Dirty water leaves a cleaning robot's tank through two drains under its chassis. Each needs a pipe from its valve or socket to the tail.

- Datum: the pipe's upper end, seated in the socket; distances go aft and down from there.
- Socket: bore 38.1 mm, 55 mm deep, opening to 40 mm over its lowest 10 mm. The pipe is glued in. Right below, it passes a 40 mm hole in the 5 mm chassis plate.
- Mouth: 488 mm aft and 142 mm down, 38 mm outside to suit a dock's funnel or a hose cuff.
- On the way: an oval hole 46 × 42 mm near the tail, in a tray that goes on after the pipe, and, for one of the two pipes, a rib whose lower edge is 120 mm down. A round notch in that edge, open below, has a radius of 22 mm about a point 195 mm aft, 132 mm down.
- The pipe must empty itself; the water carries grit and lint.
- The mouth gets knocked at docking.
- 600 a year.

The mouth must fit a 38 mm funnel and the socket takes 38 mm, so plain 38 mm tube serves from end to end. A wall of 2 mm leaves a 34 mm bore for the lint and stands up to knocks at the dock. Stainless 304 needs no coating inside, where none would last.

One bend is enough. The pipe drops 125 mm, turns, and runs aft with a 2° fall. Over 488 mm that fall is 17 mm, which brings the mouth to 142 mm down and leaves no pocket of dirty water. The same slope takes it through the middle of the oval hole, and centres it in the rib's notch with 3 mm to spare. The notch is open below, so the bent pipe can be pushed straight up into its socket.

The bend's centre-line radius is 76 mm, twice the diameter, so the tube keeps its round bore and lint slides through. That leaves about 52 mm of straight tube at the top. The bend's first 8 mm lie in the socket's wider mouth and the plate's hole, where the tube still clears the edge by 0.4 mm.

CAD program (FreeCAD, mm):

```python
"""Drain pipe."""

import math
import FreeCAD as App
import Part
from FreeCAD import Vector

FLOOR_Z = 300  # top of the chassis plate
DRAINS = [(62, 22), (164, 22)]  # x, y of the two pipes on the robot: to the dock, and to a hose
DRAIN_D = 38
DRAIN_Z, DRAIN_FALL, DRAIN_BEND, DRAIN_END_Y, DRAIN_WALL, DRAIN_SOCKET = 230, 2, 76, 510, 2, 55


def drain_height(y):
    return DRAIN_Z - (y - DRAINS[0][1]) * math.tan(math.radians(DRAIN_FALL))


top = FLOOR_Z + DRAIN_SOCKET
corner = Vector(0, 0, DRAIN_Z - top)
end = Vector(0, DRAIN_END_Y - DRAINS[0][1], drain_height(DRAIN_END_Y) - top)

# the bend is tangent to both straight runs
turn = 90 - DRAIN_FALL
setback = DRAIN_BEND * math.tan(math.radians(turn / 2))
bend_start = corner + Vector(0, 0, setback)
bend_centre = bend_start + Vector(0, DRAIN_BEND, 0)
run = end - corner
run_length = run.Length - setback
run.normalize()

outer = Part.Face(Part.Wire(Part.makeCircle(DRAIN_D / 2)))
inner = Part.Face(Part.Wire(Part.makeCircle(DRAIN_D / 2 - DRAIN_WALL)))
ring = outer.cut(inner).Faces[0]
bend_ring = ring.translated(bend_start)
run_ring = bend_ring.rotated(bend_centre, Vector(1, 0, 0), turn)

drop = ring.extrude(bend_start)
bend = bend_ring.revolve(bend_centre, Vector(1, 0, 0), turn)
outlet = run_ring.extrude(run * run_length)
pipe = drop.multiFuse([bend, outlet]).removeSplitter()

result = pipe
Part.show(result)
```
